A recoil spring inside our track frame needs something to push against. Its own rod and nut hold it shut at 67 kN, so at rest the frame feels only the chain's pull. When a stone drives it onto its stop, it presses with 104 kN.

Take the spring's axis as datum. The frame is a channel, 250 wide inside, with its top 101 above the axis and inside bend radii of 12. A bottom plate, added afterwards, lies 101 below. The coil's mean diameter is 128. It ends in a steel seat of 164 with a central boss, 70 in diameter and 12 long, which must be located on the axis. The rod, with its M24 nut, 42 across its corners, passes through and moves 45 rearward. A cross member outside one wall brings in 10 kN at the same place.

Wet and muddy inside. We build 300 frames a year.

The spring's force has to reach the channel's walls, so the piece is a full plate across the inside: 250 x 202, laser-cut S355, welded to walls and top. The upper corners are cut off by 20 mm to clear the bends.

A hole of 71 locates the 70 boss and lets rod and nut through.

Thickness follows from bending. Counting only the walls as supports, each half of the coil pushes 84 mm from its wall: 52 kN x 84 = 4.4 kN m. The section beside the hole is 131 wide. At 25 mm it sees 322 MPa, under the 345 at which S355 of this thickness yields; 20 mm would see 503. The weld along the top lowers this further.

The plate also backs the wall where the cross member stands.

CAD program (OpenSCAD, mm):

```openscad
// Bulkhead.

$fn = 96;

AXLE_Z = 286;
BEAM_W = 270;
BEAM_T = 10;
BEAM_TOP = 397;
BEAM_BOTTOM = 185;
INSIDE_W = BEAM_W - 2 * BEAM_T;
RIB_CORNER = 20;
BULKHEAD_T = 25;
SEAT_BOSS_D = 70;

// A plate across the inside of the beam, about the spring's axis, with its corners clear of the bends.
module inner_plate_outline(hole) {
    top = BEAM_TOP - BEAM_T - AXLE_Z;
    bottom = BEAM_BOTTOM - AXLE_Z;
    difference() {
        polygon([
            [INSIDE_W / 2 - RIB_CORNER, top],
            [-INSIDE_W / 2 + RIB_CORNER, top],
            [-INSIDE_W / 2, top - RIB_CORNER],
            [-INSIDE_W / 2, bottom],
            [INSIDE_W / 2, bottom],
            [INSIDE_W / 2, top - RIB_CORNER]
        ]);
        circle(d = hole);
    }
}

module bulkhead_outline() {
    inner_plate_outline(SEAT_BOSS_D + 1);
}

linear_extrude(BULKHEAD_T)
    bulkhead_outline();
```
